Behind this cover lies the battery of a walking robot that sometimes falls on its chest. Sizes in mm from the midpoint between the hip axes, on the torso's front wall; x sideways, z up.

Requirements:
- Fix to three pillars, 20 long with M2 threads, at (±36, 81) and (0, 21).
- Cover a battery 85 wide and 34 high, centred at z 54, which stands 18.5 off the wall.
- Let the battery's leads out on the robot's left through a rubber grommet that fits a notch 17.6 long and 6 wide, centred at z 54 and starting 1 off the wall.
- Stay clear of the leg brackets, which turn about the hip axes at x ±32.5 and reach up to z 11, and of the arms, which swing outside x ±62.
- End level with the deck's top, z 89.
- Show a heartbeat line as an emblem, without print or paint.
- 2,000 a year.

A cover that gets fallen on should dent rather than crack, and 2,000 a year doesn't call for a press tool. So it is 1 mm 5052-H32 aluminium, laser-cut and bent.

On its pillars the face stands 20 mm off the wall, 1.5 mm clear of the battery. Two 45 degree bends a side carry it round to x 58.5, inside the swing of the arms. The sides stop 0.5 mm short of the wall, so the three pillars alone decide how it sits. The top flanges overlap the side walls, which back them against a knock.

The lower edge rises from z 12.5 in the middle to 33.5 at the sides, and stays 23 mm from each hip axis. The grommet's notch is open toward the wall, so the leads needn't be threaded; both sides have one.

The emblem is a slit 1 mm wide, cut along with the outline. It leaves pointed tongues in the sheet, only 1.5 mm from the battery, and a fall could drive them into it. So a polycarbonate sheet 88 wide, 40 high and 0.8 thick is bonded inside the cover, centred at z 54. It ties the tongues together and reaches past both slit and battery all round. That leaves 0.7 mm for the adhesive and some play.

The model, in CadQuery:

```python
"""Chest cover. Show face on z = 0, y up from the hip axes, x toward the robot's right."""

import math
import cadquery as cq

SHEET = 1
BEND_R = 1
KNUCKLE = SHEET + BEND_R  # what a square bend takes from each outside size
RELIEF = 1.2
CORNER_R = 1
SCREW_HOLE = 2.2  # clears M2
SERVO_H = 40.5
SERVO_FACE = SERVO_H / 2
DECK_Z = 89
PLATE_Y = SERVO_FACE + SHEET
STANDOFF_L = 20
CHEST_Y = PLATE_Y + STANDOFF_L + SHEET
CHEST_HALF, CHEST_SIDE, CHEST_WAIST, CHEST_TIP, CHEST_RIB = 47.5, 58.5, 30, 12.5, 33.5
COLLAR = (25, 80.5)
CHEST_POSTS = [(-36, 81), (36, 81), (0, 21)]
PULSE = [(-29, 59), (-9, 59), (-4.5, 66.5), (5.5, 50.5), (11, 59), (35, 59)]
PULSE_W = 1  # a polycarbonate sheet, 88 x 40 x 0.8 and centred at z 54, is bonded behind the slit
GROMMET_LIP = 1  # what a grommet's flanges overlap the sheet, and their thickness
CHEST_GROMMET = (17.6, 6, 0.8)
CHEST_GROMMET_Z = 54
COVER_GAP = 0.5


def edge_of(face, at, toward):
    """Where a bend leaves a flat: a plane on the flat with its origin at `at` and y pointing off the edge."""
    x, y = toward
    return cq.Plane(face.toWorldCoords(at), face.xDir * y - face.yDir * x, face.zDir)


def fold(edge, angle, start, end):
    """Gives an upward bend along a span of the edge, and the plane of the flange beyond."""
    bend = (
        cq.Workplane(cq.Plane(edge.origin, edge.xDir, edge.yDir * -1))
        .polyline([(start, 0), (end, 0), (end, SHEET), (start, SHEET)])
        .close()
        .revolve(angle, (0, KNUCKLE, 0), (1, KNUCKLE, 0))
    )
    sin, cos = math.sin(math.radians(angle)), math.cos(math.radians(angle))
    origin = edge.toWorldCoords((0, KNUCKLE * sin, KNUCKLE * (1 - cos)))
    return bend, cq.Plane(origin, edge.xDir, edge.zDir * cos - edge.yDir * sin)


def setback(angle):
    """What a bend takes from the outside sizes on either side of it."""
    return KNUCKLE * math.tan(math.radians(angle / 2))


def mirrored(half):
    """The corners of one half, followed by those of the other."""
    return [*half, *[(-x, y) for x, y in reversed(half) if x]]


x, top = CHEST_HALF - setback(45), DECK_Z - KNUCKLE
swept, depth = CHEST_SIDE - CHEST_HALF, CHEST_Y - PLATE_Y - COVER_GAP
facet, side = swept * math.sqrt(2) - 2 * setback(45), depth - swept - setback(45)
wing, lid = DECK_Z - SHEET - COVER_GAP, x - RELIEF

front = (
    cq.Workplane("XY")
    .polyline(mirrored([(0, CHEST_TIP), (x, CHEST_WAIST), (x, top - 1), (lid, top - 1), (lid, top), (COLLAR[0], top), (0, COLLAR[1])]))
    .close()
    .pushPoints(CHEST_POSTS)
    .circle(SCREW_HOLE / 2)
    .extrude(SHEET)
)
front = front.edges("|Z").edges("<Y").fillet(2)
front = front.edges("|Z").edges(cq.selectors.NearestToPointSelector((0, COLLAR[1], SHEET / 2))).fillet(CORNER_R)
for (x0, z0), (x1, z1) in zip(PULSE, PULSE[1:]):
    front = front.cut(
        cq.Workplane("XY")
        .moveTo(-(x0 + x1) / 2, (z0 + z1) / 2)
        .slot2D(math.hypot(x1 - x0, z1 - z0) + PULSE_W, PULSE_W, math.degrees(math.atan2(z1 - z0, x0 - x1)))
        .extrude(SHEET)
    )

# the facet swept back from the front
facet_bend, slant = fold(edge_of(cq.Plane.XY(), (x, 0), (1, 0)), 45, -CHEST_WAIST, -(top - 1))
facet_flange = (
    cq.Workplane(slant)
    .polyline([(-CHEST_WAIST, 0), (-CHEST_RIB, facet), (-wing, facet), (-wing, 2), (-(top - 1), 0)])
    .close()
    .extrude(SHEET)
)

# the side, with its grommet notch
side_bend, flank = fold(edge_of(slant, (0, facet), (0, 1)), 45, -CHEST_RIB, -wing)
notch = (
    cq.Workplane(flank)
    .moveTo(-CHEST_GROMMET_Z, side)
    .rect(CHEST_GROMMET[0], 2 * (CHEST_GROMMET[1] + GROMMET_LIP - COVER_GAP))
    .extrude(SHEET)
    .edges("|X")
    .fillet(CHEST_GROMMET[1] / 2)
)
side_flange = (
    cq.Workplane(flank)
    .polyline([(-CHEST_RIB, 0), (-CHEST_RIB, side), (-wing, side), (-wing, 0)])
    .close()
    .extrude(SHEET)
    .edges("|X")
    .edges(">Z")
    .fillet(CORNER_R)
    .cut(notch)
)

# the roof beside the collar
roof_bend, deck = fold(edge_of(cq.Plane.XY(), (0, top), (0, 1)), 90, COLLAR[0], lid)
roof = [(COLLAR[0], 0), (CHEST_HALF + KNUCKLE, 0), (CHEST_SIDE, swept - KNUCKLE), (CHEST_SIDE, depth - KNUCKLE), (COLLAR[0] - 4, depth - KNUCKLE)]
roof_flange = (
    cq.Workplane(deck)
    .polyline(roof)
    .close()
    .extrude(SHEET)
    .edges("|Y")
    .edges("not <Z")
    .fillet(CORNER_R)
)

cover = front
for part in (facet_bend, facet_flange, side_bend, side_flange, roof_bend, roof_flange):
    cover = cover.union(part).union(part.mirror("YZ"))

result = cover
```
